Crews want a place to screw small accessories to each side of the crawler's tail hood. Please design that fixing point.

The hood is 3 mm stainless 304 sheet. Its side wall is flat and upright there, and the point sits on its outside, well clear of the bends and edges. Accessories lie flat on top and are held by one M5 screw, driven from above; a 6 mm long button-head screw closes the thread when nothing is fitted. The inside of the wall has to stay smooth, because hose fittings lie close behind it. Only light accessories are meant: no lifting and no towing. Expect sewage and scrapes along brick. Two per crawler, 50 a year.

The inside must stay smooth, so nuts and through screws are out, and the point is welded on from outside. Stainless 304 matches the sheet, so the weld needs no special filler and, once pickled, resists rust.

A flat tab is enough: 20 wide, standing 21 mm out from the wall. At 6 mm thick it gives the closing screw thread over its full length, about seven turns, where the 3 mm sheet would give fewer than four.

The hole is 12 mm from the wall. A button head of 9.5 mm then leaves about 7 mm for the weld and a driver, and 9 mm of metal remains outside the hole's centre. The two outer corners are rounded to 5 mm, so that the tab slides off brick.

The outline is cut by laser; the hole is then drilled and tapped M5.

The part in FreeCAD (millimetres):

```python
"""Side lug."""

import math
import FreeCAD as App
import Part
from FreeCAD import Vector

LUG_T = 6
LUG_W = 20
LUG_L = 21
LUG_HOLE = 12
CORNER_R = 5

half = LUG_W / 2
mid = CORNER_R * math.sqrt(0.5)

# Outline with the two outer corners rounded
p1 = Vector(0, -half, 0)
p2 = Vector(LUG_L - CORNER_R, -half, 0)
p3 = Vector(LUG_L, -half + CORNER_R, 0)
p4 = Vector(LUG_L, half - CORNER_R, 0)
p5 = Vector(LUG_L - CORNER_R, half, 0)
p6 = Vector(0, half, 0)
m1 = Vector(LUG_L - CORNER_R + mid, -half + CORNER_R - mid, 0)
m2 = Vector(LUG_L - CORNER_R + mid, half - CORNER_R + mid, 0)

outline = Part.Wire([
    Part.LineSegment(p1, p2).toShape(),
    Part.Arc(p2, m1, p3).toShape(),
    Part.LineSegment(p3, p4).toShape(),
    Part.Arc(p4, m2, p5).toShape(),
    Part.LineSegment(p5, p6).toShape(),
    Part.LineSegment(p6, p1).toShape(),
])
lug = Part.Face(outline).extrude(Vector(0, 0, LUG_T))
lug = lug.cut(Part.makeCylinder(5 / 2, LUG_T + 2, Vector(LUG_HOLE, 0, -1)))  # M5

result = lug
Part.show(result)
```
